- One of the two main links in a toy excavator's arm; the same part serves as boom and as stick.
- Datum: the link's middle plane, and the line between its two joints, which are 127 mm apart.
- At each end a swivel plugs in, from either face depending on where the link is used. Its plug is eight-sided, 12 mm across flats and 7 mm long, and its shoulder seats 8 mm from the middle plane.
- Worst load: 0.3 N m of bending in the link's plane at one end, when a child poses the arm, with about 0.025 N m of twist.
- One face shows; the other is hardly seen.
- Children pull the swivels out by hand and build other models with the link.
- 40,000 a year, for indoor play.

Because swivels may come from either face, each end is a boss 16 mm long with a socket on both sides. Each socket is 7.4 mm deep, and a pierced 1.2 mm web lies between them.

Between the bosses 7.5 mm of thickness is enough. The two side walls are 1.2 mm thick, so 0.3 N m loads them with 300 N mm / (18 mm × 9 mm²) = 1.9 MPa, which is very little for ABS. Mould filling sets the walls, not strength.

The bar is injection moulded and cored from the hidden face, with four 1 mm ribs across it to brace the side walls. Core and cavity each form one side of the sockets, so there are no slides.

The outline is waisted between ends 21 mm across. A stepped hole, 19.4 to 17.4 mm, passes through the middle in a ring of its own. The visible face has two panels 0.3 mm deep and edges rounded at 0.9 mm.

The part in CadQuery (millimetres):

```python
"""Long link."""

from math import radians, sqrt, tan
import cadquery as cq

DRAFT = 0.6
PORT = 12
INDEX = 22.5
MOUTH = 13.5  # the socket's countersink
WEB = 1.2  # between the two sockets of a boss
WEB_HOLE = 10.5
LONG_LINK = 127
WAIST_R = 280
LINK_END = 10.6
LINK_MIDDLE = 12.2
LINK_THICK = 7.5
LINK_WALL = 1.2
LINK_RIB = 1
LINK_EDGE = 0.9
BOSS_D = 16
BOSS_LENGTH = 16
BOSS_BLEND = 0.8
EYE_D = 19.4
EYE_THROAT = 17.4
EYE_STEP = 2.8
PANEL = (7, 0.3)  # wide, deep
PANEL_FROM = 14  # the middle of a boss or eye


def turned(points):
    """A round feature about Z, from the radii and heights of its half section."""
    return cq.Workplane("XZ").polyline(points).close().revolve(360, (0, 0, 0), (0, 1, 0))


def socket(depth):
    """The room of the kit's socket: its mouth at z = 0, its floor below."""
    port = cq.Workplane("XY").polygon(8, PORT, circumscribed=True).extrude(depth, taper=DRAFT)
    room = port.union(port.rotate((0, 0, 0), (0, 0, 1), INDEX))
    room = room.union(turned([(0, 0), (MOUTH / 2, 0), (MOUTH / 2 - 0.8, 0.8), (0, 0.8)]))
    return room.mirror("XY")


def waisted(rounds, sweep):
    """An outline round circles (x, radius) on the x axis, drawn in between them by arcs of radius sweep."""
    top = []  # ends and middles of the arcs, by turns
    for (x0, r0), (x1, r1) in zip(rounds, rounds[1:]):
        a, b = sweep + r0, sweep + r1
        along = (a * a - b * b + (x1 - x0) ** 2) / (2 * (x1 - x0))
        centre = cq.Vector(x0 + along, sqrt(a * a - along * along), 0)
        p, q = [
            cq.Vector(x, 0, 0) + (centre - cq.Vector(x, 0, 0)).normalized() * r
            for x, r in ((x0, r0), (x1, r1))
        ]
        top += [(p.x, p.y), (centre.x, centre.y - sweep), (q.x, q.y), (x1, r1)]
    top.pop()
    under = [(x, -y) for x, y in top]
    left = (rounds[0][0] - rounds[0][1], 0)
    right = (rounds[-1][0] + rounds[-1][1], 0)
    points = [*under, right, *top[::-1], left, under[0]]

    outline = cq.Workplane("XY", origin=(0, 0, -LINK_THICK / 2)).moveTo(*points[0])
    for middle, end in zip(points[1::2], points[2::2]):
        outline = outline.threePointArc(middle, end)
    return outline.wire()


def boss_blend():
    """The blend round the foot of a boss on a link's face."""
    r = BOSS_D / 2 - 0.15
    return (
        cq.Workplane("XZ")
        .moveTo(r, BOSS_BLEND)
        .lineTo(0, BOSS_BLEND)
        .lineTo(0, 0)
        .lineTo(r + BOSS_BLEND, 0)
        .radiusArc((r, BOSS_BLEND), 1.2 * BOSS_BLEND)
        .close()
        .revolve(360, (0, 0, 0), (0, 1, 0))
    )


def link(length, ribs, panels):
    """A link along x with a socket boss at each end; its face looks along +z, and it is cored from behind."""
    back, face = -LINK_THICK / 2, LINK_THICK / 2
    rounds = [(0, LINK_END), (length / 2, LINK_MIDDLE), (length, LINK_END)]
    bar = waisted(rounds, WAIST_R).extrude(LINK_THICK, taper=DRAFT)
    bar = bar.faces(">Z").edges().fillet(LINK_EDGE)

    # the hollow behind, less its ribs and the walls of the bosses and the eye
    depth = LINK_THICK - LINK_WALL
    hollow = waisted([(x, r - LINK_WALL) for x, r in rounds], WAIST_R + LINK_WALL).extrude(depth, taper=DRAFT)
    hollow = hollow.cut(
        cq.Workplane("XY", origin=(0, 0, back))
        .pushPoints([(x, 0) for x in ribs])
        .rect(LINK_RIB, 3 * LINK_MIDDLE)
        .extrude(depth, taper=-DRAFT)
    )
    spread = depth * tan(radians(DRAFT))
    for x, r in ((0, BOSS_D / 2), (length / 2, LINK_MIDDLE - LINK_WALL + 0.3), (length, BOSS_D / 2)):
        wall = turned([(0, back), (r, back), (r + spread, back + depth), (0, back + depth)])
        hollow = hollow.cut(wall.translate((x, 0, 0)))
    bar = bar.cut(hollow)

    for x0, x1 in panels:
        panel = (
            cq.Workplane("XY", origin=((x0 + x1) / 2, 0, face))
            .rect(x1 - x0, PANEL[0])
            .extrude(-PANEL[1])
            .edges("|Z")
            .fillet(2)
        )
        bar = bar.cut(panel)

    foot, tip, end = BOSS_D / 2 - 0.1, BOSS_D / 2 - 0.2, BOSS_LENGTH / 2
    boss = turned([(0, -end), (tip, -end), (foot, back), (foot, face), (tip, end), (0, end)])
    blend = boss_blend().translate((0, 0, face))
    room = socket((BOSS_LENGTH - WEB) / 2).translate((0, 0, end))
    web_hole = cq.Workplane("XY").circle(WEB_HOLE / 2).extrude(end, both=True)
    for x in (0, length):
        at = (x, 0, 0)
        bar = bar.union(blend.translate(at)).union(boss.translate(at))
        bar = bar.cut(room.translate(at)).cut(room.mirror("XY").translate(at))
        bar = bar.cut(web_hole.translate(at))

    step, r, throat = face - EYE_STEP, EYE_D / 2, EYE_THROAT / 2
    half = [(throat + 0.05, step), (r - 0.1, step), (r, face), (0, face)]
    eye = turned([*[(a, -b) for a, b in half[::-1]], (throat, 0), *half])
    return bar.cut(eye.translate((length / 2, 0, 0)))


panels = [(x + PANEL_FROM, x + LONG_LINK / 2 - PANEL_FROM) for x in (0, LONG_LINK / 2)]
result = link(LONG_LINK, [LONG_LINK * k / 6 for k in (1, 2, 4, 5)], panels)
```
